One piece serves two places on a crate's latch: as guide on the fixed wall and as keeper on the door. A 5 mm steel pin, bent like an inverted J with legs 62 mm apart and bends of 7.5 mm centreline radius, drops one leg into each. Take the pin leg's axis as datum. Each piece is held to 6 mm acrylic from behind by two M3 x 10 screws on 0.5 mm washers, level with each other and 8 mm to either side. On the wall, the door's gap begins 16 mm to one side. When the dog pushes, the guide holds the pin with 47 N square to the wall, and the keeper must stop the pin from swivelling outward with the door. The leg should find its hole without aiming. It shows, indoors, on a premium product. 1200 are needed a year.

Stainless steel 304 polishes well and needs no coating. At 1200 a year I cast it in investment, with the flat back as parting, then drill, tap and polish. Milling would cut away nearly half of a block.

The bore is 5.3 mm, for easy sliding, with 2.35 mm of wall in front. The back plate, 26 x 34 mm and 4.5 mm thick, rises 9 mm above the bore's mouth and stands 0.1 mm behind the pin. When the door pushes, the pin's bend bears on it about 10 mm from the axis, and the pin can't swivel further. A funnel in this plate and an 8 mm countersink lead the leg in.

Cheeks 8 mm thick hold the threads. The screws reach 3.5 mm into the casting, so I tap 4.8 mm deep and keep 2.4 mm of metal in front. The 47 N at 62 mm pulls one screw with at most about 210 N, little for M3.

The part in CadQuery (millimetres):

```python
"""Latch barrel. Guide or keeper. The back plate stands close behind the pin's bend, so a dropped pin cannot swivel and the door stays shut.

Built lying on its back: the origin is on the flat back at the middle of the lower edge, Y is up on the crate and Z points away from the wall. The pin's axis is at X = 0, Z = PIN_OUT.
"""

import cadquery as cq

BARREL_W, BARREL_H, BARREL_R = 26, 34, 6
BACK_T, BACK_EDGE_R = 4.5, 1.5
CHEEK_H, CHEEK_T, CHEEK_EDGE_R, RIDGE_D = 25, 8, 3, 10
BORE_D, MOUTH_D, FUNNEL_D, FUNNEL_RISE, BACK_GAP = 5.3, 8, 11.5, 2, 0.1
SCREW_D = 3
SCREW_SPAN = 16
SCREW_UP = 16
TAP_DRILL_D, TAP_DRILL_DEPTH, TAP_DEPTH = 2.5, 5.6, 4.8
PIN_D = 5
PIN_OUT = BACK_T + BACK_GAP + PIN_D / 2
MOUTH_DEPTH = (MOUTH_D - BORE_D) / 2


def pad(height, thickness, edge_r):
    return (
        cq.Workplane("XY")
        .box(BARREL_W, height, thickness, centered=(True, False, False))
        .edges("|Z")
        .fillet(BARREL_R)
        .faces(">Z")
        .edges()
        .fillet(edge_r)
    )


def turned(points):
    """A profile revolved about the pin's axis."""
    return (
        cq.Workplane("XY", origin=(0, 0, PIN_OUT))
        .polyline(points)
        .close()
        .revolve(360, (0, 0, 0), (0, 1, 0))
    )


def barrel_casting():
    """A back plate, two cheeks and a ridge between them; a funnel in the plate leads the pin's leg to the bore."""
    ridge = (
        cq.Workplane("XZ")
        .moveTo(-RIDGE_D / 2, 0)
        .lineTo(-RIDGE_D / 2, PIN_OUT)
        .threePointArc((0, PIN_OUT + RIDGE_D / 2), (RIDGE_D / 2, PIN_OUT))
        .lineTo(RIDGE_D / 2, 0)
        .close()
        .extrude(-CHEEK_H)
        .faces("<Y")
        .edges("not <Z")
        .fillet(BACK_EDGE_R)
    )
    funnel = turned([
        (0, CHEEK_H),
        (MOUTH_D / 2, CHEEK_H),
        (FUNNEL_D / 2, CHEEK_H + FUNNEL_RISE),
        (FUNNEL_D / 2, BARREL_H),
        (0, BARREL_H),
    ])
    return (
        pad(BARREL_H, BACK_T, BACK_EDGE_R)
        .union(pad(CHEEK_H, CHEEK_T, CHEEK_EDGE_R))
        .union(ridge)
        .cut(funnel)
    )


bore = turned([
    (0, 0),
    (BORE_D / 2, 0),
    (BORE_D / 2, CHEEK_H - MOUTH_DEPTH),
    (MOUTH_D / 2, CHEEK_H),
    (0, CHEEK_H),
])
screws = cq.Workplane("XY", origin=(0, SCREW_UP, 0)).rarray(SCREW_SPAN, 1, 2, 1)

result = (
    barrel_casting()
    .cut(bore)
    .cut(screws.circle(SCREW_D / 2).extrude(TAP_DEPTH))
    .cut(screws.circle(TAP_DRILL_D / 2).extrude(TAP_DRILL_DEPTH))
)
```
